The floor plate of a small ABS water tank closes it for good, carries it, and holds the filler. Origin mid-robot, z up from the glass, mm.

The tank's rim, 1.5 wide, meets it at z=22. Its outline: x=5, y=−56 as far as x=58.5, then out to R63.8 about (73.5,0), x=112, y=−32.2, and R43.2 about the origin; corners R3.2. The chassis floor below has its top at z=20.3 and its underside at z=18.5.

Fixing: chassis bosses, 6.2 across at the foot, tops at z=30, at (−1,−50) and (118,−39), for 2.9 mm screws. Filler: at (14.5,−48.6), through a 9.8 hole in the chassis floor to its underside; a rubber stopper, 6.9 across, goes in from below. Inside, a felt strip 80x10x4 lies along y=−45 on two 3 mm holes, at x=34 and 98, and must not drift.

50,000 a year.

To weld to the tank the floor is ABS too, and its cups, pegs and neck come in one injection moulding. The plate is 1.5 mm thick and clears the chassis floor by 0.2 mm, so it rests on its fixings and doesn't rock.

A lip 1 mm high runs 0.2 mm inside the tank's wall and centres it while the joint is welded. The weld is ultrasonic, and flat on flat the seam would melt in patches and leak. So a ridge 0.3 mm high and 0.6 mm wide at its foot runs all round, under the middle of the tank's 1.5 mm rim. It narrows to 0.1 mm at its crest, where the melting starts, and is gone when the rim meets the plate. Outside the tank, two ears end in cups that drop over the chassis bosses. They locate the tank, and the screws go in from above, clear of the water.

The filler is a neck with a 6.4 mm bore that reaches down to the chassis's underside. The 6.9 mm stopper is squeezed in it by 0.5 mm, and the neck's inner end gives it an edge to catch behind. Two pegs, 3.4 mm at the foot, grip the felt's 3 mm holes and stand 1 mm higher than the strip.

CAD program (build123d, mm):

```python
"""Tank floor."""

import math
from build123d import *

END_X = 73.5
FOOT = 18.5
NOZZLE_X = 49
WALL = 1.8
DRAFT = 1
GAP = 0.2
CLEAR = 3.2
BOSS = 6.2
FLOOR = FOOT + WALL
CUP_D, CUP_SEAT = 9.6, 30  # cups that sit over the base's posts
TANK_Z = 20.5
TANK_WALL = 1.5
TANK_X0, TANK_X1, TANK_Y0, TANK_Y1, TANK_R, TANK_FAN = 5, 112, -56, -32.2, 63.8, 43.2  # holds 70 ml
TANK_SCREWS = [(-1, -50), (118, -39)]
RIDGE_W, RIDGE_CREST, RIDGE_H = 0.6, 0.1, 0.3  # ridge that melts in the ultrasonic weld: width at its foot and crest, height
FELT_X0 = 26
FELT_X1 = 106
FELT_Y = -45
FELT_T = 4
FELT_HOLE = 3
FELT_PEGS = [(FELT_X0 + 8, FELT_Y), (FELT_X1 - 8, FELT_Y)]
FILLER = (14.5, -48.6)
FILLER_D = 6.4
SEAT_D = 13
BASE = (Align.CENTER, Align.CENTER, Align.MIN)


def lean(height, angle=DRAFT):
    return abs(height) * math.tan(math.radians(angle))


def pegs(points, d, z0, z1, angle=DRAFT):
    """A round peg at each point, d across at z0 and narrowing toward z1."""
    with BuildPart() as row:
        with Locations(*[Location((x, y, z0), (0 if z1 > z0 else 180, 0, 0)) for x, y in points]):
            if angle:
                Cone(d / 2, d / 2 - lean(z1 - z0, angle), abs(z1 - z0), align=BASE)
            else:
                Cylinder(d / 2, abs(z1 - z0), align=BASE)
    return row.part


def cups(points, z0):
    """Outside and hollow of the cups that locate a piece on the base's posts and take its screws."""
    return pegs(points, CUP_D, z0, CUP_SEAT + WALL), pegs(points, BOSS + 0.3 - 2 * lean(z0 - FLOOR), z0, CUP_SEAT) + pegs(points, CLEAR, CUP_SEAT, CUP_SEAT + WALL, 0)


def tank_plan(grow=0):
    on_end = lambda x: (x, -math.sqrt(TANK_R**2 - (x - END_X) ** 2))
    on_fan = lambda x: (x, -math.sqrt(TANK_FAN**2 - x * x))
    step, fan_end = NOZZLE_X + SEAT_D / 2 + 3, math.sqrt(TANK_FAN**2 - TANK_Y1**2)
    with BuildSketch() as outline:
        with BuildLine():
            Polyline(on_fan(TANK_X0), (TANK_X0, TANK_Y0), (step, TANK_Y0), on_end(step + 4))
            ThreePointArc(on_end(step + 4), on_end(END_X + 10), on_end(TANK_X1))
            Polyline(on_end(TANK_X1), (TANK_X1, TANK_Y1), (fan_end, TANK_Y1))
            ThreePointArc((fan_end, TANK_Y1), on_fan(fan_end / 2), on_fan(TANK_X0))
        make_face()
        fillet(outline.vertices(), 3.2)
        if grow:
            offset(amount=grow)
    return outline.sketch


TANK_SEAM = TANK_Z + TANK_WALL


def weld_ridge():
    """It runs all round, under the middle of the tank's rim."""
    side = lambda way: [Pos(0, 0, TANK_SEAM + z) * tank_plan(way * width / 2 - TANK_WALL / 2) for z, width in ((0, RIDGE_W), (RIDGE_H, RIDGE_CREST))]
    with BuildPart() as ridge:
        loft(side(1), ruled=True)
        loft(side(-1), ruled=True, mode=Mode.SUBTRACT)
    return ridge.part

outside, hollow = cups(TANK_SCREWS, TANK_Z)
with BuildPart() as floor:
    with BuildSketch(Plane.XY.offset(TANK_Z)):
        add(tank_plan())
        for (x, y), inward in zip(TANK_SCREWS, (1, -1)):
            with Locations((x + inward * 4, y)):
                Rectangle(8, CUP_D - 2)
    extrude(amount=TANK_WALL)
    extrude(Pos(0, 0, TANK_SEAM) * (tank_plan(-TANK_WALL - GAP) - tank_plan(-TANK_WALL - GAP - 1)), 1)  # lip that locates the tank for welding
    add(weld_ridge())
    add(pegs(FELT_PEGS, FELT_HOLE + 0.4, TANK_SEAM, TANK_SEAM + FELT_T + 1))
    add(outside)
    add(hollow, mode=Mode.SUBTRACT)
    add(pegs([FILLER], FILLER_D + 2 * TANK_WALL, TANK_Z, FOOT, 0))
    add(pegs([FILLER], FILLER_D, FOOT, TANK_SEAM, 0.7), mode=Mode.SUBTRACT)

result = floor.part
```
